- Rear half of the frame round a toy robot's neck. It hides the gap between the body and a drum that nods inside it.
- Datum: the nod axis, running across the robot, and a line through it that leans 25° back from vertical. "Behind" is measured square to that line.
- Body shell: yellow ABS, a curved barrel whose crown is 32.8 mm above the axis. Its opening ends 12.15 mm behind the line and is 36.9 mm wide there, about 40 mm at the front.
- Drum: 54 mm across, nodding 15° each way. It carries a round neck base, 28.6 mm across at its foot, which rises from the drum to 27.5 mm from the axis.
- The front half of the frame meets this one in the vertical plane through the axis.
- Teal, safe for children's fingers, no working load. 100,000 a year.

The collar has to cover a fixed gap on one side and clear a moving neck on the other. Teal ABS can be cemented to the ABS shell, and injection moulding suits its curved underside. The mould opens along the 25° line, so lip and opening need no slide.

A flange lies on the shell and stands 1.2 mm proud. It ends 14.3 mm behind the line, so it covers the shell's rear edge by about 2.1 mm. Inside it, a 1.5 mm lip drops into the opening with 0.15 mm of play at the rear, and stops 0.4 mm from the drum.

Near the drum, the inner edge lies 10.4 mm behind the line. At full backward nod the foot of the neck base reaches 10.05 mm there, which leaves 0.35 mm. The outer edges are rounded to 0.5 mm, except at the joint with the front half, where the collar stops 0.1 mm short.

CAD program (build123d, mm):

```python
"""Rear collar."""

import math
from functools import cache
from build123d import *

DRAFT = 0.8
THIN = 1.5  # the lip
BODY_HALF, BODY_TOP, BODY_MID, BODY_BOTTOM = 35.5, 81.8, 42, 7
CHEST, BACK, BELLY = 2.2, 2.7, 3.2  # how full the barrel's section is: 2 is an ellipse
SAG, SAG_AT = 1.9, 38  # the barrel's crown
COLLAR_TILT = {CHEST: 45, BACK: 25}
COLLAR_OUT = {CHEST: [(14.8, -13.9, 4), (22.2, 30)], BACK: [(20.6, -14.3, 4), (21.3, 20)]}
COLLAR_IN = {CHEST: [(11.8, -9.4, 1.5), (18.2, 30)], BACK: [(16.8, -10.5, 1.5), (17.3, 20)]}
COLLAR_PROUD, COLLAR_BLEND = 1.2, 0.5
MIC_SLOT = (4, 1, -12.4)
NOD_Z = 49
DRUM_R = 27


def both(half):
    """A whole outline from its right half, bottom to top."""
    return [*half, *[(-x, *rest) for x, *rest in reversed(half)]]


def span(x0, x1, y0, y1, radius=0):
    return [(x0, y0, radius), (x1, y0, radius), (x1, y1, radius), (x0, y1, radius)]


def oblong(at, width, height, radius=0):
    return span(at[0] - width / 2, at[0] + width / 2, at[1] - height / 2, at[1] + height / 2, radius)


def lean(height, draft=DRAFT):
    return abs(height) * math.tan(math.radians(draft))


def outline(corners, z=0, inset=0):
    """The lines and arcs of an outline at the level z, moved inward by inset."""
    points = [Vector(c[0], c[1], z) for c in corners]
    hand = math.copysign(1, sum(points[i - 1].cross(p).Z for i, p in enumerate(points)))
    bends = []
    for i, p in enumerate(points):
        come, go = (p - points[i - 1]).normalized(), (points[(i + 1) % len(points)] - p).normalized()
        p += Vector(-come.Y - go.Y, come.X + go.X) * (hand * inset / (1 + come.dot(go)))
        if len(corners[i]) < 3 or not corners[i][2]:
            bends.append([p])
            continue
        radius = max(corners[i][2] - inset * math.copysign(1, hand * come.cross(go).Z), 0.2)
        half = math.acos(come.dot(go)) / 2
        bends.append([p - come * radius * math.tan(half), p + (go - come).normalized() * radius * (1 / math.cos(half) - 1), p + go * radius * math.tan(half)])
    edges = []
    for i, bend in enumerate(bends):
        edges.append(Edge.make_line(bends[i - 1][-1], bend[0]))
        if len(bend) == 3:
            edges.append(Edge.make_three_point_arc(*bend))
    return edges


def flank(a, b):
    """The plane, cone or ruled face between two edges."""
    if a.geom_type == GeomType.LINE and abs((a @ 1 - a @ 0).cross(b @ 0 - a @ 0).dot(b @ 1 - a @ 0)) < 1e-6:
        return Face(Wire.make_polygon([a @ 0, a @ 1, b @ 1, b @ 0]))
    if a.geom_type == GeomType.CIRCLE and (a.arc_center - b.arc_center).cross(Vector(0, 0, 1)).length < 1e-6:
        return Face.revolve(Edge.make_line(a @ 0, b @ 0), math.degrees(a.length / a.radius), Axis(a.arc_center, (a % 0).cross(a % 0.1)))
    return Face.make_surface_from_curves(a, b)


def skin(rings):
    """A solid through rings of matching edges."""
    sides = [flank(a, b) for low, high in zip(rings, rings[1:]) for a, b in zip(low, high)]
    return Solid(Shell([Face(Wire(rings[0])), *sides, Face(Wire(rings[-1]))]))


def stack(corners, *levels):
    """One outline at several levels (z, inset)."""
    return skin([outline(corners, z, inset) for z, inset in levels])


def prism(corners, z0, z1, inset=0, draft=DRAFT):
    """An extrusion that narrows from z0 toward z1."""
    return stack(corners, (z0, inset), (z1, inset + lean(z1 - z0, draft)))


def turned(profile, at=(0, 0)):
    """A profile of corners (radius, z[, fillet]) revolved about the upright through at."""
    return Solid.revolve(Plane.XZ * Face(Wire(outline(profile))), 360, Axis.Z).rotate(Axis.Z, 37).translate(Vector(*at))


def post(at, d, z0, z1, draft=0.6):
    """A round pin of diameter d at z0 that narrows toward z1."""
    return turned([(0, z0), (d / 2, z0), (d / 2 - lean(z1 - z0, draft), z1), (0, z1)], at)


def hole(at, d, z0, z1):
    return post(at, d, z0, z1, 0)


def block(x0, x1, y0, y1, z0, z1):
    return Solid.make_box(x1 - x0, y1 - y0, z1 - z0, Plane((x0, y0, z0)))


def above(z):
    return block(-99, 99, -99, 99, z, 99)


def cut(*tools):
    for tool in tools:
        add(tool, mode=Mode.SUBTRACT)


def trim(tool):
    add(tool, mode=Mode.INTERSECT)


def whole(shapes):
    """What a boolean leaves, as one shape."""
    return Compound(shapes.solids())


def section(fullness, x, side, top, bottom):
    """Half of the barrel's section at x. It starts 1 behind the seam and leans in from there, for draft."""
    points = []
    for step in range(21):
        c, s = math.sin(step * math.pi / 20), math.cos(step * math.pi / 20)
        power, high = (fullness, BODY_TOP - top - BODY_MID) if s > 0 else (BELLY, BODY_MID - BODY_BOTTOM - bottom)
        reach = (abs(c) ** power + abs(s) ** power) ** (-1 / power)
        out = (BODY_HALF - side + 1) * c * reach - 1
        points.append(Vector(x - (x and math.copysign(1, x)) * out * lean(1), BODY_MID + high * s * reach * (1 - 0.025 * c * reach), out))
    return Wire([Edge.make_spline(points, parameters=list(range(21))), Edge.make_line(points[-1], points[0])])


def crowned(fullness, depth, half):
    sag = depth + SAG * (half / SAG_AT) ** 2
    return [section(fullness, x, d, d, d) for x, d in ((-half, sag), (0, depth), (half, sag))]


@cache
def barrel(fullness, depth):
    """All that lies deeper than depth under the crowned skin."""
    return Solid.make_loft(crowned(fullness, depth, SAG_AT))


def collar_frame(fullness):
    return Location((0, NOD_Z, 0), (COLLAR_TILT[fullness] - 90, 0, 0))


def collar_prism(corners, grow=0):
    return prism(both(corners), 46, 10, -grow - lean(14))


def drum_clearance(grow=0):
    return Rot(0, 90, 0) * hole((0, 0), 2 * (DRUM_R + 0.4 + grow), -30, 30)


fullness = BACK

into = collar_frame(fullness).inverse()
with BuildPart() as frame:
    add(collar_prism(COLLAR_OUT[fullness]))
    trim(into * above(0.1))
    trim(into * barrel(fullness, -COLLAR_PROUD))
    cut(whole(into * barrel(fullness, -0.05) - collar_prism(COLLAR_IN[fullness], THIN)))
    cut(collar_prism(COLLAR_IN[fullness]), drum_clearance())
    top = frame.faces().filter_by(GeomType.BSPLINE).filter_by(lambda face: face.normal_at().Z > 0).sort_by(SortBy.AREA)[-1]
    fillet(top.edges().filter_by(lambda edge: (collar_frame(fullness) * Pos(edge.center())).position.Z > 1), COLLAR_BLEND)  # all round but on the seam
    if fullness == CHEST:
        cut(prism(oblong((0, MIC_SLOT[2]), *MIC_SLOT[:2], 0.45), 40, 25, draft=0))

result = frame.part
```
